Design the heat sink that cools an 11 W plug-in module through its port's roof. It rests on the roof, and the module lifts it. Datum: port mouth, centreline, roof's top.

- Roof: 0.25 mm thick, with a window 46 x 18.4 mm centred at 47.7 mm. Shell walls reach 12 mm off centre.
- Module's top: normally 0.55 mm below datum, at its highest 0.25 mm below. Press it at every height; it enters from the mouth.
- Two springs, 4.6 mm wide, cross at 33.1 and 62.3 mm. They bear 1.0 mm above the roof and run down outside the walls. Together they press with up to 30 N.
- Two roof tabs, rear faces at 8.7 mm, hold the front end.
- A 5.6 mm screw head at 12.3 mm, 16.7 mm to the left, is driven from above.
- Room: 4.17 mm above the roof when lifted, 10.3 mm below it, 20 mm each side, back to 93 mm.

Air: 3 m/s lengthwise. 200,000 a year.

Air runs lengthwise, so one constant section suits: extruded 6063-T6 aluminium, sawn to 82.2 mm and milled.

The pedestal is 0.85 mm deep, so a module in its normal place lifts the sink by 0.3 mm and one against the roof by 0.6 mm. It has 0.2 mm of play round it in the window. A 30° ramp at its front starts above the roof's underside, so the module's nose always slides under.

The base is 1 mm thick, with 23 ribs to 3.4 mm. At full lift, with the sink level, that makes 4.0 mm of the 4.17 mm allowed. Height is used up, so three wings on each side hang 8 mm down beside the shell and nearly double the fin surface.

Two channels, 5.6 mm wide, clear the springs' middles by 0.5 mm a side. Beyond 10.7 mm off centre they cut right through, for the springs' legs. One front corner is cut away for the screw and its driver.

CAD program (FreeCAD, mm):

```python
"""Riding sink, at rest on the roof. x runs from its front end, 8.8 mm behind the port's mouth, y to the left from the centreline, z from the roof's top.
CAGE_X, RIDER_X and STRAP_X are measured from the circuit board's front edge, 4.8 mm behind the mouth; WINDOW_X from the mouth."""

from math import radians, tan
import FreeCAD as App
import Part
from FreeCAD import Vector

PORT_H = 9.8
MODULE_H = 9.5
WALL = 0.25
CAGE_X = -4.8
WINDOW_X, WINDOW = 47.7, (46, 18.4)
RIDER_X, RIDER_L, RIDER_BASE, RIDER_H = 4, 82.2, 1, 3.4
RIB, RIB_PITCH, RIBS = 0.9, 1.64, 23
WINGS, WING_PITCH, WING_DROP = 3, 1.5 * RIB_PITCH, 8
STRAP_X, CHANNEL_W, CHANNEL_END, CUTTER_R, SCREW_BAY = (28.3, 57.5), 5.6, 10.7, 2, (10.3, 12.3)
LIFT, PLAY, RAMP, RAMP_H = 0.3, 0.2, 30, 0.65
PEDESTAL_W, PEDESTAL_H = WINDOW[1] - 2 * PLAY, WALL + PORT_H - MODULE_H + LIFT
PEDESTAL_X = [CAGE_X + WINDOW_X - RIDER_X + side * (WINDOW[0] / 2 - PLAY) for side in (-1, 1)]


def make_rib(y, root, tip):
    """Rib along x, centred on y, from z = root to a rounded tip."""
    box = Part.makeBox(RIDER_L, RIB, abs(tip - root), Vector(0, y - RIB / 2, min(root, tip)))
    edges = [e for e in box.Edges if e.BoundBox.XLength > RIB and abs(e.CenterOfMass.z - tip) < 1e-6]
    return box.makeFillet(0.3, edges)


def make_cutter(x, y, length, width):
    """Upright cutter with rounded corners, centred on x and y."""
    box = Part.makeBox(length, width, 2 * WING_DROP, Vector(x - length / 2, y - width / 2, -WING_DROP))
    edges = [e for e in box.Edges if e.BoundBox.ZLength > WING_DROP]
    return box.makeFillet(CUTTER_R, edges)


# fins on a base, wings that hang beside the cage, and the pedestal under it
ribs = [(k - (RIBS - 1) / 2) * RIB_PITCH for k in range(RIBS)]
base_w = 2 * ribs[-1] + RIB
base = Part.makeBox(RIDER_L, base_w, RIDER_BASE, Vector(0, -base_w / 2, 0))
fins = [make_rib(y, RIDER_BASE, RIDER_H) for y in ribs]
wings = [make_rib(side * (ribs[-1] - k * WING_PITCH), 0, -WING_DROP) for k in range(WINGS) for side in (-1, 1)]

# the pedestal is cut to the cage's window, with a ramp for the module's nose
profile = [
    (PEDESTAL_X[0], 0),
    (PEDESTAL_X[0], RAMP_H - PEDESTAL_H),
    (PEDESTAL_X[0] + RAMP_H / tan(radians(RAMP)), -PEDESTAL_H),
    (PEDESTAL_X[1], -PEDESTAL_H),
    (PEDESTAL_X[1], 0),
]
points = [Vector(x, -PEDESTAL_W / 2, z) for x, z in profile]
pedestal = Part.Face(Part.makePolygon(points + points[:1])).extrude(Vector(0, PEDESTAL_W, 0))

channels = [x - RIDER_X for x in STRAP_X]
strap_channels = [
    Part.makeBox(CHANNEL_W, 40, RIDER_H, Vector(x - CHANNEL_W / 2, -20, RIDER_BASE))
    for x in channels
]

# the wings are cut through for the straps, and for the bracket's screw
strap_slots = [
    make_cutter(x, side * (CHANNEL_END + 10), CHANNEL_W, 20)
    for x in channels for side in (-1, 1)
]
screw_bay = make_cutter(SCREW_BAY[0] - 10, SCREW_BAY[1] + 10, 20, 20)

result = (
    base.multiFuse(fins + wings + [pedestal])
    .removeSplitter()
    .cut(strap_channels)
    .cut(strap_slots)
    .cut(screw_bay)
    .removeSplitter()
)
Part.show(result)
```
